A motor controller board loses 29 W, and the heat has to reach the metal plate beneath it. Datum: plate's top face, board centre, x right, y forward, mm.

- Board: 55 x 47, underside at z = 7.0. The hot transistors and their vias lie within 14 of its left and right edges.
- Soft thermal pads, 2 thick, 6 W/m K, go between your part and the board.
- Screws: M3 on a 30.5 square, up through the plate. Each carries a 5.5 hexagon nut, 2.4 high, then a grommet that holds the board 3.2 above the nut. The nuts clamp your part to the plate, on thermal paste.
- Two nut bodies stand on the plate at (0, ±10), 6.3 across and 1.5 high.
- The plate is 42 wide here. Wires limit your part's width to 64; other nuts limit its length to 48.

The air may be at 45 °C. We build 300 a year.

Height is fixed by the stack: 7.0 - 3.2 - 2.4 leaves 1.4 mm under the nuts, and 7.0 - 2 puts the pads' seats at 5.0 mm. So the part is a 1.4 mm base with two raised lands.

I rout it from 5 mm 6061-T6, which conducts better than 7075, and anodise it. The sheet's own face stays as the lands, so they are flat and level without a further cut.

The base is 53 x 44 mm. Each land runs the full length at the edge, 7 mm wide, and reaches inward to x = 13.5 between the nuts, which it clears by 1 mm. Together the lands give about 880 mm². Across 2 mm of pad, 29 W then costs 29 x 0.002/(6 x 0.00088) = 11 K.

A 24 x 28 mm window clears the two nut bodies on the plate.

The part in CadQuery (millimetres):

```python
"""Heat spreader."""

import cadquery as cq

ARM_T = 8
PLATE_T = 3
Z_CLAMP = 2.2  # underside of the frame's lowest plate, above the ground
Z_ARM = Z_CLAMP + PLATE_T
Z_MAIN = Z_ARM + ARM_T
Z_DECK = Z_MAIN + PLATE_T
HOLE_M3 = 3.2
STACK = 30.5  # standard 30.5 x 30.5 M3 stack pattern
GROMMET_LIP = 3.2
NUT_H = 2.4
SPREADER_W, SPREADER_L, SPREADER_T, SPREADER_WINDOW = 53, 44, 1.4, (24, 28)
LAND_X, LAND_INNER, LAND_R, GAP_PAD_T = 19.5, (13.5, 11), 3.2, 2  # its two lands, under the transistors and their vias
Z_STACK = Z_DECK + SPREADER_T
Z_ESC = Z_STACK + NUT_H + GROMMET_LIP
LAND_H = Z_ESC - GAP_PAD_T - Z_DECK


def land():
    """The heat spreader's right land."""
    x, y = LAND_INNER
    half = [(SPREADER_W / 2, SPREADER_L / 2), (LAND_X, SPREADER_L / 2), (LAND_X, y), (x, y)]
    inner_corners = cq.selectors.BoxSelector((LAND_X - 1, -y - 1, 0), (LAND_X + 1, y + 1, LAND_H))
    return (
        cq.Workplane("XY")
        .polyline(half + [(px, -py) for px, py in reversed(half)])
        .close()
        .extrude(LAND_H)
        .edges(inner_corners)
        .fillet(LAND_R)
        .edges("|Z and <X")
        .fillet(1.5)
        .edges("|Z and >X")
        .fillet(2)
    )


window = (
    cq.Workplane("XY")
    .box(*SPREADER_WINDOW, SPREADER_T, centered=(True, True, False))
    .edges("|Z")
    .fillet(4)
)

spreader = (
    cq.Workplane("XY")
    .box(SPREADER_W, SPREADER_L, SPREADER_T, centered=(True, True, False))
    .edges("|Z")
    .fillet(2)
    .faces(">Z")
    .workplane()
    .rarray(STACK, STACK, 2, 2)
    .hole(HOLE_M3)
    .cut(window)
    .union(land())
    .union(land().rotate((0, 0, 0), (0, 0, 1), 180))
)

result = spreader
```
